A centrifugal clutch lets a motor run up before it takes hold. This part turns with the motor and carries the two pins that fly out. Datum: the motor's axis, and the face of its 8 mm boss, positive forward.

- Shaft: 2 mm steel, with a straight knurl to 2.2 mm.
- Pins, opposite each other at 4.4 mm: shank 2.5 mm, head 4.1 x 0.6 mm, 5.1 mm long overall. At rest their tips lie at a radius of 7 mm; they move out by 1.6 mm.
- A coil spring, 4 mm outside and 3.4 mm long as fitted, sits round each shank and pushes its head inward.
- The driven cup has its floor at 6.75 mm, and lugs inside at a radius of 7.4 mm.

Pins and springs are laid in from the front. Each pin strikes a lug with up to 20 N, 50,000 times each way. The yearly need is 100,000.

The pins have to go in from the front and be guided as they fly out, so each gets a pocket, 4.25 mm wide and deep, open to the front face. The cup's floor, 0.25 mm away, closes it. Everything then draws one way from a two-plate mould. Acetal gives the pins a slippery guide.

The pocket ends in a rim 1.1 mm thick, with a 2.65 mm slot for the shank. The edges of that slot are the ledge on which the spring rests.

When a pin strikes, it bears sideways on this rim. I make the hub 9.6 mm across its flats, so 2.7 mm of material backs the rim on either side. Even so I estimate about 53 MPa there, close to what acetal bears for this life; it needs testing. Two 1.8 mm holes core the solid beside the bore.

The bore is 1.94 mm and is pressed over the knurl. The outside radius of 7 mm clears the lugs by 0.4 mm.

CAD program (OpenSCAD, mm):

```openscad
/*
Clutch hub. Pressed on the knurl of the motor shaft; each pocket takes a drive pin with its spring.

Z runs forward on the motor's axis; z = 0 is the back of the body, 1.1 mm in front of the boss's face.
*/

$fn = 96;

DRAFT = 1;
FINE_DRAFT = 0.5;
SLIDE_PLAY = 0.15;
SHAFT_D = 2;
HUB_R = 7;
HUB_W = 9.6;
HUB_T = 5.4;
HUB_CORE_R = 1.9;
HUB_RIM = 1.1;
HUB_COLLAR = 0.6;
HUB_PRESS = 0.06;
// the hub's flanks back its rims as the pins strike the lugs, and are cored beside the bore
CORING_D = 1.8;
CORING_PITCH = 5.7;
PIN_D = 2.5;
PIN_HEAD_D = 4.1;
POCKET_W = PIN_HEAD_D + SLIDE_PLAY;
eps = 0.01;

// The body and its collar narrow downwards
module flats() {
    inset = HUB_T * tan(FINE_DRAFT);
    rotate([90, 0, 90])
        linear_extrude(2 * HUB_R + 1, center = true)
            polygon([
                [-HUB_W / 2 + inset, 0],
                [HUB_W / 2 - inset, 0],
                [HUB_W / 2, HUB_T],
                [-HUB_W / 2, HUB_T]
            ]);
}

module collar() {
    r = HUB_CORE_R + 0.5;
    translate([0, 0, -HUB_COLLAR])
        cylinder(
            h = HUB_COLLAR + eps,
            r1 = r - HUB_COLLAR * tan(DRAFT),
            r2 = r + eps * tan(DRAFT)
        );
}

module body() {
    intersection() {
        cylinder(h = HUB_T, r1 = HUB_R - HUB_T * tan(FINE_DRAFT), r2 = HUB_R);
        flats();
    }
    collar();
}

// Pockets, coring and bore, from the top
module pockets() {
    for (side = [-1, 1])
        translate([
            side * (HUB_R - HUB_RIM + HUB_CORE_R) / 2,
            0,
            HUB_T - POCKET_W / 2 + eps / 2
        ])
            cube([HUB_R - HUB_RIM - HUB_CORE_R, POCKET_W, POCKET_W + eps], center = true);
}

module coring() {
    for (side = [-1, 1])
        translate([0, side * CORING_PITCH / 2, HUB_T - POCKET_W])
            cylinder(h = POCKET_W + eps, d = CORING_D);
}

module bore() {
    translate([0, 0, -HUB_COLLAR - eps])
        cylinder(h = HUB_T + HUB_COLLAR + 2 * eps, d = SHAFT_D - HUB_PRESS);
}

// the rim guides each pin's shank
module pin_slots() {
    for (side = [-1, 1])
        translate([side * HUB_R, 0, HUB_T])
            rotate([90, 0, 90])
                linear_extrude(4 * HUB_RIM, center = true)
                    hull()
                        for (end = [-1, 1])
                            translate([0, end * POCKET_W / 2])
                                circle(d = PIN_D + SLIDE_PLAY);
}

difference() {
    body();
    pockets();
    coring();
    bore();
    pin_slots();
}
```
